A table-mounted robot arm stands on this piece, which joins its base plate to its first joint and lets the supply cable in. Heights are from the plate's underside; angles are from the connector's axis.

1. Plate: a 150 mm recess with its floor at 10 mm; twelve 4.5 mm holes on a 141.5 mm circle, the first at 15°; 4 mm pins at 120° and 240° on that circle.
2. Joint: a 115 mm spigot enters 15 mm from above. At 68.5 mm height it has twelve radial M5 threads, the first at 15°, and 8 mm dowel holes at 0°, 124° and 236°.
3. A 1.5 mm O-ring seals under the spigot's edge.
4. The joint's housing turns above 77 mm.
5. Connector: M20 x 1.5, axis at 34 mm, 26 mm flange seated 73 mm from the centre.
6. Load: 330 N m, bending or twisting.
7. Wet paint mist outside; 200 a year.

The piece is round but for its holes, so I turn it from 6061 tube and drill it.

The top is a 115 mm socket, 15 mm deep, in a wall 17.4 mm thick. The dowels' triangle is at least 84 mm high, so as bending, 330 N m puts up to 330 / 0.084 = 3.9 kN on one dowel, or 3,900 / (8 × 17) = 29 MPa on its hole. The socket's floor is a ledge 3 mm wide and 3 mm thick, which carries the O-ring.

Below the ledge the bore opens to 133 mm for the cable's bend. That leaves an 8.4 mm wall, enough for M4 threads on the 141.5 mm circle with about 2 mm of metal on each side. The connector gets a flat 28 mm seat, sunk 2 mm into the round face, and 6.5 mm of thread.

The top stops at 76 mm, 1 mm under the turning housing. The outside is 0.15 mm smaller than the plate's recess, because the two pins set the position.

The part in build123d (millimetres):

```python
"""Foot."""

import math
from collections import namedtuple
from functools import cache
from build123d import *

class Sizes:
    """A set of named sizes."""

    def __init__(self, **sizes):
        self.__dict__.update(sizes)


MILLED_FIT = 0.1
WIDE_FIT = 0.15  # comes off a wide pilot that enters a milled bore
LEAD = 0.5  # lead-in chamfer
PITCH = {3: 0.5, 4: 0.7, 5: 0.8, 6: 1, 8: 1.25}
CLEARANCE = {3: 3.4, 4: 4.5, 5: 5.5, 6: 6.6, 8: 9}
SUNK_HEAD = 2.24  # ISO 10642, times the thread
SUNK = 0.3  # a countersunk head or a dowel lies so far under the round face
DRILL_POINT = 140
LARGE_JOIN = Sizes(d=115, fit=MILLED_FIT, depth=15, m=5, n=12, wall=8, pin=8, pins=(0, 124, 236))
SHOULDER_STEP = 3  # width of a socket's floor, which takes the O-ring
PLATE_T = 12
FOOT_D, FOOT_TOP = 150, 76
FOOT_RECESS, FOOT_BORE, FOOT_PCD, FOOT_SCREWS = 2, 133, 141.5, (4, 12, 12)
FOOT_PIN, FOOT_PIN_L, FOOT_PINS = 4, 10, (120, 240)  # pressed into the foot, they clock it on its plate
INLET_Z = 34
INLET_SEAT = 73
INLET_SEAT_D = 28
INLET_THREAD = (20, 1.5)


def corners(profile):
    """A profile's (diameter, z) or (diameter, z, chamfer) corners as (radius, z) points."""
    points, out = [Vector(p[0] / 2, p[1]) for p in profile], []
    for k, (p, corner) in enumerate(zip(points, profile)):
        sides = (points[k - 1], points[(k + 1) % len(points)])
        out += [p + (q - p).normalized() * corner[2] for q in sides] if len(corner) > 2 else [p]
    return [(p.X, p.Y) for p in out]


def section(profile, plane=Plane.XZ):
    """The half section of a round piece."""
    with BuildSketch(plane) as half:
        with BuildLine():
            Polyline(*corners(profile), close=True)
        make_face()
    return half.sketch


def at_angles(angles, pcd, z, face=1):
    """Places on a face that looks along +z (face = 1) or -z."""
    return [Rot(0, 0, angle) * Pos(pcd / 2, 0, z) * Rot(0 if face > 0 else 180, 0, 0) for angle in angles]


def bolt_circle(n, pcd, z, face=1, first=None):
    """Evenly spaced places; the first lies half a step from x."""
    first = 180 / n if first is None else first
    return at_angles([first + 360 * k / n for k in range(n)], pcd, z, face)


def outward(spots):
    return [at * Rot(0, 90, 0) for at in spots]


def around(n, d, z, first=None):
    """Places round a cylinder, looking outward."""
    return outward(bolt_circle(n, d, z, first=first))


Holes = namedtuple("Holes", "places d depth thread pitch thread_depth counterbore countersink reamed", defaults=(0, 0, 0, None, 0, False))


def tapped(places, m, depth, through=False, pitch=None):
    pitch = pitch or PITCH[m]
    return Holes(places, m - pitch, depth if through else depth + 3 * pitch, m, pitch, depth)


def reamed(places, d, depth):
    return Holes(places, d, depth, reamed=True)


def socket_holes(join, outside, mouth):
    """Countersunk holes and dowel holes round a socket whose mouth looks along +z of its place."""
    z, depth = -join.depth / 2, (outside - join.d) / 2 + 1
    return [Holes([mouth * at for at in around(join.n, outside, z)], CLEARANCE[join.m], depth, countersink=SUNK_HEAD * join.m + 2 * SUNK),
            reamed([mouth * at for at in outward(at_angles(join.pins, outside, z))], join.pin, depth)]


def cut_holes(*patterns):
    """Cuts each pattern of holes into the part that is being built."""
    for h in patterns:
        wall = [(h.thread, 1), (h.thread, -h.thread_depth), (h.d, -h.thread_depth)] if h.thread else [(h.d, 1)]
        if h.thread and h.thread_depth == h.depth:
            wall = wall[:2]
        if h.counterbore:
            wall = [(h.counterbore[0], 4), (h.counterbore[0], -h.counterbore[1]), (wall[0][0], -h.counterbore[1]), *wall[1:]]
        if h.countersink:
            wall = [(h.countersink + 2, 1), (h.d, (h.d - h.countersink) / 2)]
        tip = -h.depth - h.d / 2 / math.tan(math.radians(DRILL_POINT / 2))
        tool = Solid.revolve(section([(0, wall[0][1]), *wall, (h.d, -h.depth), (0, tip)]).face(), 360, Axis.Z)
        with Locations(*h.places):
            add(tool, mode=Mode.SUBTRACT)


def foot_profile():
    low, floor, bore = PLATE_T - FOOT_RECESS, FOOT_TOP - LARGE_JOIN.depth, LARGE_JOIN.d - 2 * SHOULDER_STEP
    return [(FOOT_BORE, low, LEAD), (FOOT_D - WIDE_FIT, low, LEAD), (FOOT_D - WIDE_FIT, FOOT_TOP, LEAD), (LARGE_JOIN.d, FOOT_TOP, LEAD), (LARGE_JOIN.d, floor), (bore, floor),
            (bore, floor - 3), (FOOT_BORE, floor - 3)]


def inlet_place():
    return Pos(INLET_SEAT, 0, INLET_Z) * Rot(0, 90, 0)


FOOT_SOCKET = (LARGE_JOIN, FOOT_D, Pos(0, 0, FOOT_TOP))


def foot_holes():
    m, length, n = FOOT_SCREWS
    seat, low = FOOT_D / 2 - INLET_SEAT, PLATE_T - FOOT_RECESS
    inlet = tapped([inlet_place() * Pos(0, 0, seat)], INLET_THREAD[0], 12, through=True, pitch=INLET_THREAD[1])._replace(counterbore=(INLET_SEAT_D, seat))
    return [*socket_holes(*FOOT_SOCKET), tapped(bolt_circle(n, FOOT_PCD, low, -1), m, length - 3), reamed(at_angles(FOOT_PINS, FOOT_PCD, low, -1), FOOT_PIN, FOOT_PIN_L / 2 + 1), inlet]


@cache
def make_foot():
    with BuildPart() as foot:
        revolve(section(foot_profile()), Axis.Z)
        cut_holes(*foot_holes())
    return foot.part


result = make_foot()
```
